Close the underside of a drone's power distribution housing against dust and hose water. Datum: the board's middle, on its underside; x forward, y left, z up.

- Housing opening at z −5: 60.9 × 234.9 mm, corners 3.5 mm, walls leaning in 1.5° upward.
- Solder joints reach z −2.5.
- Six 2.9 mm screws from below hold the board, at (15, ±54), (15, ±108) and (−19, ±32). Their heads are 2.4 mm high.
- A frame member lies at z −9; heads must clear it.
- Six sockets, 26 × 14 mm with 6 mm corners, point down at x −13, y 104, 86, 68, 50, −86 and −104.
- Two plug openings at x −13: 19.2 × 9.4 mm at y −68, and 10.2 × 9.4 mm at y −50.
- The board carries up to 400 A at 51.8 V.
- 20,000 a year.

Height is the tight dimension: joints, floor and screw heads share 9 mm. I make the plate 2 mm thick and stand it 3 mm below the board on six round posts. With 2.4 mm heads that adds up to 7.4 mm, leaving 1.6 mm above the frame. The board's own screws pass through the posts, so the floor needs no others.

It sits beside heavy current, so the material is flame-retardant glass-filled nylon. Injection moulding forms posts, holes and eight windows in one shot.

The rim follows the housing's 1.5° walls with 0.3 mm of clearance per side, which makes the underside 60.3 × 234.3 mm. A close fit of 0.03 mm would be too little for mouldings: if floor and housing each vary by 0.1%, the gap closes by up to 0.23 mm per side over this length, and the floor would jam before its posts reach the board. The same variation shifts the outer screw holes, 108 mm from the middle, by up to 0.22 mm from their screws, which would have only 0.15 mm of play in 3.2 mm holes; the floor's six holes are 3.5 mm, which gives 0.3 mm. The sockets and screws then place the part; a bead of sealant closes the gap and runs round each socket. The socket windows are 26.4 × 14.4 mm, 0.2 mm clear all round. At 18 mm spacing, 3.6 mm of plate remains between them to carry the bead.

That alone would not keep hose water out. The six screw holes lead into the housing, so each head has sealant under it, and the bead also runs round both plug headers. These are Micro-Fit, which is not a sealed type: once its plug is in, each is covered with neutral-cure silicone from the floor to the wires, or water would reach live pins. To unplug one, the silicone is cut away, and renewed afterwards.

The model, in CadQuery:

```python
"""Power floor. Drawn from the drone's origin: the brief's datum lies at (-281, 0, 569), with the same axes."""

import math
import cadquery as cq

WALL = 2.5
FLOOR_HOLE, FLOOR_PLAY = 3.5, 0.3  # the floor's screw holes, and its clearance per side in the housing; both leave room for the mouldings to vary
FRAME_Z, FRAME_H = 525, 70
FRAME_TOP = FRAME_Z + FRAME_H / 2
PLATE_T = 2.5
PLATE_TOP = FRAME_TOP + PLATE_T
POWER_X = -281
POWER_L = 66
HOUSING_W = 240
POWER_BOARD_Z = 569
POWER_SCREWS = [(-266, y) for y in (-108, -54, 54, 108)] + [(-300, y) for y in (-32, 32)]
FLOOR_T, FLOOR_GAP = 2, 3  # the floor's thickness, and its gap under the board
ARM_SOCKET_X, ARM_SOCKET_Y = -294, (68, 86, 104, 50, -104, -86)
TRUNK_NETS = "VAUX VAUX V15B CANH REARP GND GND VFC CANL REARN"
REAR_CAMERA_NETS = "V15B GND REARP REARN"
TRUNK_Y = -68
REAR_CAMERA_Y = -50


def slope(angle):
    return math.tan(math.radians(angle))


def oblong(w, h, r):
    return cq.Sketch().rect(w, h).vertices().fillet(r)


def plug_window(nets):
    """Round a Micro-Fit 3.0 header."""
    return 1.5 * len(nets.split()) + 4.2, 9.4


def housing_floor(x, length, board_z, screws, windows):
    """It shuts a housing from below, on the board's screws; a bead of sealant runs round its rim, each socket and each plug header, and more lies under the screw heads."""
    z = board_z - FLOOR_GAP - FLOOR_T
    less = 2 * (WALL + (z - PLATE_TOP) * slope(1.5) + FLOOR_PLAY)
    floor = (
        cq.Workplane("XY", origin=(x, 0, z))
        .placeSketch(oblong(length - less, HOUSING_W - less, 3.5))
        .extrude(FLOOR_T, taper=1.5)
    )
    posts = (
        cq.Workplane("XY", origin=(0, 0, z + FLOOR_T))
        .pushPoints(screws)
        .circle(7 / 2)
        .extrude(FLOOR_GAP, taper=1)
    )
    floor = floor.union(posts)
    depth = FLOOR_T + FLOOR_GAP
    for at in screws:
        hole = cq.Solid.makeCone(
            FLOOR_HOLE / 2, FLOOR_HOLE / 2 + depth * slope(1), depth, cq.Vector(*at, z), cq.Vector(0, 0, 1)
        )
        floor = floor.cut(cq.Workplane(obj=hole))
    for at, size, r in windows:
        window = cq.Workplane("XY", origin=(*at, z)).placeSketch(oblong(*size, r)).extrude(FLOOR_T)
        floor = floor.cut(window)
    return floor


windows = [((ARM_SOCKET_X, y), (26.4, 14.4), 6.2) for y in ARM_SOCKET_Y]
windows += [((ARM_SOCKET_X, y), plug_window(nets), 0.5) for y, nets in ((TRUNK_Y, TRUNK_NETS), (REAR_CAMERA_Y, REAR_CAMERA_NETS))]

result = housing_floor(POWER_X, POWER_L, POWER_BOARD_Z, POWER_SCREWS, windows)
```
